- Holds a plastic switch body up against the underside of a tank cover, and so squeezes its seal with about 1 kN.
- Datum: the cover's top face and the switch's axis.
- The body's neck has an M22 x 1.5 thread from 15 to 32 up.
- The nut bears on a plastic ring whose top is at 17.
- A post rises from that ring beside the nut. Its inner face is 15.5 from the axis, and the nut has to turn past it.
- A hand knob's floor passes over at 35.
- Outdoors, sheltered by the knob.
- 500 a year.

The post decides the shape. Even a slim hexagon, 27 across flats, sweeps Ø31.2 and would hit it. A round nut of Ø30 passes with 0.5 mm to spare.

With no flats, it gets four 4.2 mm holes round its rim for a hook spanner. They are drilled 2 deep at mid-height. The wall is 4 thick, so even the drill's point stays out of the thread. Wherever the nut stops, a hole is never far from the open side.

It is 14 high, from 17 to 31. That uses nearly all of the neck and stays 4 below the knob. The long thread spreads the 1 kN over about nine turns of plastic.

Aluminium bar turns quickly, and anodising protects it outdoors. Both ends are chamfered 0.5 to start the thread.

The model, in CadQuery:

```python
"""Gland nut. Round, so that it turns past the index post.
z = 0 is its underside, 17 above the cover's top face."""

import cadquery as cq

MOUTH = 0.5
DRILL_POINT = 0.3  # length of a drill's point, in diameters
GLAND_NUT_D, GLAND_NUT_H = 30, 14
HOOK_HOLE, HOOK_HOLE_DEPTH, HOOK_ANGLES = 4.2, 2, (45, 135, 225, 315)  # for a hook spanner DIN 1810 B 30-32
NECK_D = 22


def blind_hole(d, depth):
    """A drilled hole from z = 0 downward, with its point."""
    return (
        cq.Workplane("XZ")
        .polyline([(0, 0), (d / 2, 0), (d / 2, -depth), (0, -depth - DRILL_POINT * d)])
        .close()
        .revolve(360, (0, 0), (0, 1))
    )


nut = (
    cq.Workplane("XY")
    .circle(GLAND_NUT_D / 2)
    .circle(NECK_D / 2)  # M22 x 1.5
    .extrude(GLAND_NUT_H)
    .edges("%CIRCLE")
    .chamfer(MOUTH)
)

hook_hole = (
    blind_hole(HOOK_HOLE, HOOK_HOLE_DEPTH)
    .rotate((0, 0, 0), (0, 1, 0), 90)
    .translate((GLAND_NUT_D / 2, 0, GLAND_NUT_H / 2))
)
for a in HOOK_ANGLES:
    nut = nut.cut(hook_hole.rotate((0, 0, 0), (0, 0, 1), a))

result = nut
```
